Two half rings clamp a suction cup's rubber collar to a gripper body. Yours is the half on the side where the operator puts the key.

Heights rise from the cup's lip. The collar, 1.3 mm thick, sits on a 29 mm foot and ends at 11; squeeze it by just over a fifth. Above it the body has a flange, 32 mm across, from 11 to 12.3, then a 27 mm waist. The cup's cone widens below 4.8, and a label starts at 14.

The opposite half holds two M3 nuts, 2.4 mm thick, on axes 17.6 mm either side of centre at height 9. The nuts seat 8 mm beyond the centre plane. Screws are M3 × 20 cap heads, 5.5 mm across.

Vacuum pulls the cup down with 70 N. Stay inside a 55 mm circle, screws included. 1,000 a year.

The squeeze shouldn't depend on how hard someone tightens the screws. So the half has an inner groove of 32 mm that bottoms on the flange, and a 31 mm seat below it that leaves the collar 1 mm: 23 % squeeze. The groove is 1.5 mm wide on a 1.3 mm flange, which also stops the ring creeping along the body. Below the seat the bore opens to 31.8 mm, giving the rubber room to bulge.

All of this is round, so a full ring is turned from 6061 bar and slit; half of the 2.5 mm gap falls on this side.

Counterbores of 6 mm put the head seats 7.5 mm from the centre plane. The grip is 15.5 mm, so a 20 mm screw passes the nut by 2.1 mm. About 0.9 mm of metal remains between counterbore and seat.

The outside is 42 mm, bevelled at the top. The screw heads stand out to about 46 mm.

CAD program (FreeCAD, mm):

```python
"""Screw half."""

import math
import FreeCAD as App
import Part
from FreeCAD import Vector

edge = 0.2
collar_lead_in = 0.5
bevel = 30
flange_d, flange_z, flange_t = 32, 11, 1.3
ring_d, ring_top_d, ring_z, ring_top_z = 42, 35.5, 5, 13.5
ring_crown_round, ring_round, ring_chamfer = 3, 0.8, 0.3
ring_bore_d, split_gap = 27.4, 2.5
ring_seat_d, ring_seat_z = 31, 7.7  # squeezes the collar by 23 %
ring_relief_d = 31.8  # room for the collar to bulge
ring_groove_d, ring_groove_w = flange_d, 1.5  # bottoms on the flange, which sets the squeeze
screw_x = 17.6
screw_z = 9
head_seat_y = 7.5
counterbore_d = 6
screw_hole_d = 3.2  # ISO 273 fine
ring_groove_z = flange_z + (flange_t - ring_groove_w) / 2
ring_shoulder_z = ring_top_z - (ring_d - ring_top_d) / 2 * math.tan(math.radians(bevel))
ring_outline = [
    (ring_top_d / 2, ring_top_z, ring_crown_round),
    (ring_d / 2, ring_shoulder_z, ring_round),
    (ring_d / 2, ring_z + ring_chamfer),
    (ring_d / 2 - ring_chamfer, ring_z),
]
ring_inside = [
    (ring_relief_d / 2 + ring_chamfer, ring_z),
    (ring_relief_d / 2, ring_z + ring_chamfer),
    (ring_relief_d / 2, ring_seat_z - collar_lead_in),
    (ring_seat_d / 2, ring_seat_z),
    (ring_seat_d / 2, ring_groove_z),
    (ring_groove_d / 2, ring_groove_z),
    (ring_groove_d / 2, ring_groove_z + ring_groove_w),
    (ring_bore_d / 2, ring_groove_z + ring_groove_w),
    (ring_bore_d / 2, ring_top_z - edge),
    (ring_bore_d / 2 + edge, ring_top_z),
]


def half_section(corners):
    """A closed outline in the XZ plane, rounded where a corner has a fillet."""
    points = [Vector(corner[0], 0, corner[1]) for corner in corners]
    stretches = []
    for i, (r, z, *radius) in enumerate(corners):
        corner = points[i]
        if radius:
            back = (points[i - 1] - corner).normalize()
            ahead = (points[(i + 1) % len(points)] - corner).normalize()
            half_angle = back.getAngle(ahead) / 2
            setback = radius[0] / math.tan(half_angle)
            depth = radius[0] / math.sin(half_angle) - radius[0]
            inward = (back + ahead).normalize()
            stretches.append([corner + back * setback, corner + inward * depth, corner + ahead * setback])
        else:
            stretches.append([corner])

    edges = []
    for i, stretch in enumerate(stretches):
        edges.append(Part.LineSegment(stretches[i - 1][-1], stretch[0]).toShape())
        if len(stretch) == 3:
            edges.append(Part.Arc(*stretch).toShape())
    return Part.Face(Part.Wire(edges))


def clamp_half(side):
    """The half of the turned ring that lies toward side * Y, with its two screw holes."""
    ring = half_section(ring_outline + ring_inside).revolve(Vector(0, 0, 0), Vector(0, 0, 1), 360)
    near_y = split_gap / 2 if side > 0 else -split_gap / 2 - ring_d
    half = ring.common(Part.makeBox(2 * ring_d, ring_d, ring_d, Vector(-ring_d, near_y, 0)))
    for x in (-screw_x, screw_x):
        half = half.cut(Part.makeCylinder(screw_hole_d / 2, 2 * ring_d, Vector(x, -ring_d, screw_z), Vector(0, 1, 0)))
    return half


half = clamp_half(-1)
for x in (-screw_x, screw_x):
    half = half.cut(
        Part.makeCylinder(counterbore_d / 2, ring_d / 2, Vector(x, -head_seat_y, screw_z), Vector(0, -1, 0))
    )

result = half.removeSplitter()
Part.show(result)
```
